A motor sits on top of the drone's arm tube. This is the half that clamps from below.

Origin: rotor axis and tube axis, x outward.
- Tube: 42 mm, wall 1, ends at x = 33. It has a 16 mm hole underneath at x = 0, which sets the motor level.
- Upper half: meets yours at the tube's mid-height. Four M4 screws come down at (43, ±14.5) and (−35, ±29) and end at z = −7.
- On four arms a spray rod hangs below from a 42 mm rubber flange, 3.5 thick, under a ring with M3 screws at (0, ±16). Its hose rises at x = 0 through an 11 mm sleeved hole.
- Motor cooling air enters from below: at least 250 mm².

Thrust is 145 N upward, torque 5.4 N m about the rotor axis. Rain and rinse water must drain. 3,000 a year.

Thrust pulls the upper half up, so this half has to lift the tube. It is a hollow tray with many bosses, needed 3,000 times a year, which suits die casting in A380: 1.8 mm walls, and 8° of draft on the outside.

The tube bears in a rib at x = 29 and in a sleeve reaching to x = −50. Over those 79 mm the 5.4 N m becomes about 70 N at each end.

A spigot, 15.9 mm at its foot and drafted to about 15.5 at the tube's wall, stands in the tube's 16 mm hole and levels the motor to about 0.7° either way. Its 11 mm bore passes the hose.

The M4 bosses are tapped 10 mm deep and cored out from below to keep their sections thin. Two outside bosses, 3 mm high, stop the ring, so the rubber is squeezed from 3.5 to 3 and no further. Arms without a rod use the same casting.

Four 10 mm inlets give 314 mm² for air and let water out, with small drains at the seam. The rib at x = 29 closes the nose off down to the floor, so the nose has a 5 mm drain hole of its own at (36, 0). Without it, water would stand there almost 9 mm deep before it spills through the 35 mm bore of the plug in the tube's end.

CAD program (CadQuery, mm):

```python
"""Lower mount."""

import math
import cadquery as cq

COARSE = {3: 0.5, 4: 0.7}


def tand(a):
    return math.tan(math.radians(a))


def tapped(spots, z, way, d, depth, extra):
    """Tapped holes from height z, up (way 1) or down (way -1), drilled on past the thread by extra."""
    tap_drill = round(d - COARSE[d] + 0.001, 1)
    start = cq.Workplane("XY", origin=(0, 0, z)).pushPoints(spots)
    thread = start.circle(d / 2).extrude(way * depth)
    return thread.union(start.circle(tap_drill / 2).extrude(way * (depth + extra)))


def outline(corners, z, inset=0.0, least=0.4):
    """A wire at height z from corners (x, y, radius), anticlockwise, drawn in by inset."""
    points, ends = [cq.Vector(c[0], c[1], z) for c in corners], []
    for k, p in enumerate(points):
        u, v = (p - points[k - 1]).normalized(), (points[(k + 1) % len(points)] - p).normalized()
        turn = math.atan2(u.cross(v).z, u.dot(v))
        inward = (cq.Vector(-u.y, u.x, 0) + cq.Vector(-v.y, v.x, 0)).normalized()
        p, side = p + inward * (inset / math.cos(turn / 2)), math.copysign(1, turn)
        r = max(corners[k][2] - side * inset, least) if corners[k][2] else 0
        reach = r * abs(math.tan(turn / 2))
        ends.append((p - u * reach, p + inward * (side * r * (1 / math.cos(turn / 2) - 1)), p + v * reach))
    edges = []
    for k, (a, middle, b) in enumerate(ends):
        if (a - b).Length > 1e-6:
            edges.append(cq.Edge.makeThreePointArc(a, middle, b))
        c = ends[(k + 1) % len(ends)][0]
        if (b - c).Length > 1e-6:
            edges.append(cq.Edge.makeLine(b, c))
    return cq.Wire.assembleEdges(edges)


def box(x0, x1, y0, y1, r=0):
    return [(x0, y0, r), (x1, y0, r), (x1, y1, r), (x0, y1, r)]


def mirrored_y(upper):
    return [*upper, *[(x, -y, r) for x, y, r in reversed(upper)]]


def drafted(corners, z0, z1, draft, inset=0.0):
    """An outline raised from z0 to z1, leaning in by the draft angle."""
    first = outline(corners, z0, inset)
    last = outline(corners, z1, inset + abs(z1 - z0) * tand(draft))
    return cq.Workplane(obj=cq.Solid.makeLoft([first, last], True))


def post(spots, d, z0, z1, draft):
    """Round bosses or holes, d across at z0, narrowing toward z1 by the draft angle."""
    high = abs(z1 - z0)
    cone = cq.Solid.makeCone(
        d / 2,
        d / 2 - high * tand(draft),
        high,
        cq.Vector(0, 0, 0),
        cq.Vector(0, 0, math.copysign(1, z1 - z0)),
    )
    return (
        cq.Workplane("XY", origin=(0, 0, z0))
        .pushPoints(spots)
        .eachpoint(lambda loc: cone.moved(loc), True)
    )


CENTRE = [(0, 0)]

TUBE_D = 42
TUBE_PAST = 33
TUBE_PORT_D = 16
MOUNT_BOTTOM, MOUNT_SPLIT, MOUNT_WALL = -28, 0.3, 1.8
MOUNT_DRAFT = 8
MOUNT_PLAN = mirrored_y([(51, 20, 7), (12, 43, 28), (-31, 43, 9), (-44, 33, 9)])
MOUNT_SCREWS = [(x, side * y) for x, y in ((43, 14.5), (-35, 29)) for side in (-1, 1)]
MOUNT_RIB_X, MOUNT_RIB_W, MOUNT_SLEEVE = 29, 2.6, 50
AIR_INLETS = [(x, side * 29) for x in (-19, 1) for side in (-1, 1)]
AIR_INLET_D = 10
ROD_SCREWS, ROD_BOSS_D, ROD_BOSS_H = [(0, -16), (0, 16)], 6, 3  # the root ring seats on these bosses, and squeezes the rubber flange from 3.5
MOUNT_DRAINS, DRAIN_SPOTS, NOSE_DRAIN = 4.5, [(-20, 0), (6, 0)], 6
FLOOR_DRAIN, FLOOR_DRAIN_D = [(36, 0)], 5  # in the nose, which the rib closes off from the air inlets


def mount_body(inset=0.0):
    """The lower half of the motor mount as a solid."""
    return (
        drafted(MOUNT_PLAN, -MOUNT_SPLIT, MOUNT_BOTTOM + inset, MOUNT_DRAFT, inset)
        .faces("<Z")
        .edges()
        .fillet(1.5 if inset else 3)
    )


def mount_half():
    split, end = -MOUNT_SPLIT, MOUNT_BOTTOM + 1

    # screw bosses and the outer saddle
    inside = drafted(box(MOUNT_RIB_X - MOUNT_RIB_W / 2, MOUNT_RIB_X + MOUNT_RIB_W / 2, -50, 50), split, end, -1)
    for x, y in MOUNT_SCREWS:
        out = math.atan2(y - math.copysign(10 if x > 0 else 22, y), x - (30 if x > 0 else -25))
        boss = drafted(box(-4.2, 14, -4.2, 4.2, 4.1), split, end, -1.5)
        inside = inside.union(boss.rotate((0, 0, 0), (0, 0, 1), math.degrees(out)).translate((x, y, 0)))
    inside = inside.intersect(mount_body(MOUNT_WALL / 2))

    sleeve = (
        cq.Workplane("YZ", origin=(-MOUNT_SLEEVE - 1, 0, 0))
        .circle((TUBE_D + 5) / 2)
        .extrude(MOUNT_SLEEVE + 1 - 38)
        .intersect(drafted(box(-MOUNT_SLEEVE, -20, -30, 30), split, -30, 3))
        .cut(mount_body(MOUNT_WALL / 2))
    )

    tube = cq.Workplane("YZ", origin=(-MOUNT_SLEEVE - 1, 0, 0)).circle(TUBE_D / 2).extrude(MOUNT_SLEEVE + TUBE_PAST + 2)
    drains = cq.Workplane("XZ").pushPoints(DRAIN_SPOTS).circle(MOUNT_DRAINS / 2).extrude(50, both=True)
    nose_drain = cq.Workplane("YZ", origin=(44, 0, 0)).circle(NOSE_DRAIN / 2).extrude(9)
    return (
        mount_body()
        .cut(mount_body(MOUNT_WALL))
        .union(inside)
        .union(sleeve)
        .cut(tube)
        .cut(drains)  # drains in the seam
        .cut(nose_drain)
    )


def lower_mount_casting():
    return (
        mount_half()
        .union(post(CENTRE, TUBE_PORT_D - 0.1, MOUNT_BOTTOM + 1, -17.5, 1.5))  # stands in the tube's port and levels the motor
        .cut(post(CENTRE, 11, MOUNT_BOTTOM, -17.5, -2))
        .union(post(ROD_SCREWS, 7.6, MOUNT_BOTTOM + 1, -17.3, 2))
        .union(post(ROD_SCREWS, ROD_BOSS_D, MOUNT_BOTTOM - ROD_BOSS_H, MOUNT_BOTTOM + 0.5, -2))
        .cut(post(AIR_INLETS, AIR_INLET_D, MOUNT_BOTTOM, MOUNT_BOTTOM + MOUNT_WALL + 0.1, -3))
        .cut(post(FLOOR_DRAIN, FLOOR_DRAIN_D, MOUNT_BOTTOM, MOUNT_BOTTOM + MOUNT_WALL + 0.1, -3))
        .cut(post(MOUNT_SCREWS, 2.6, -14.5, MOUNT_BOTTOM, -3))  # cores out the bosses
    )


result = (
    lower_mount_casting()
    .cut(tapped(MOUNT_SCREWS, -MOUNT_SPLIT, -1, 4, 10, 3))
    .cut(tapped(ROD_SCREWS, MOUNT_BOTTOM - ROD_BOSS_H, 1, 3, 9.5, 2))
)
```
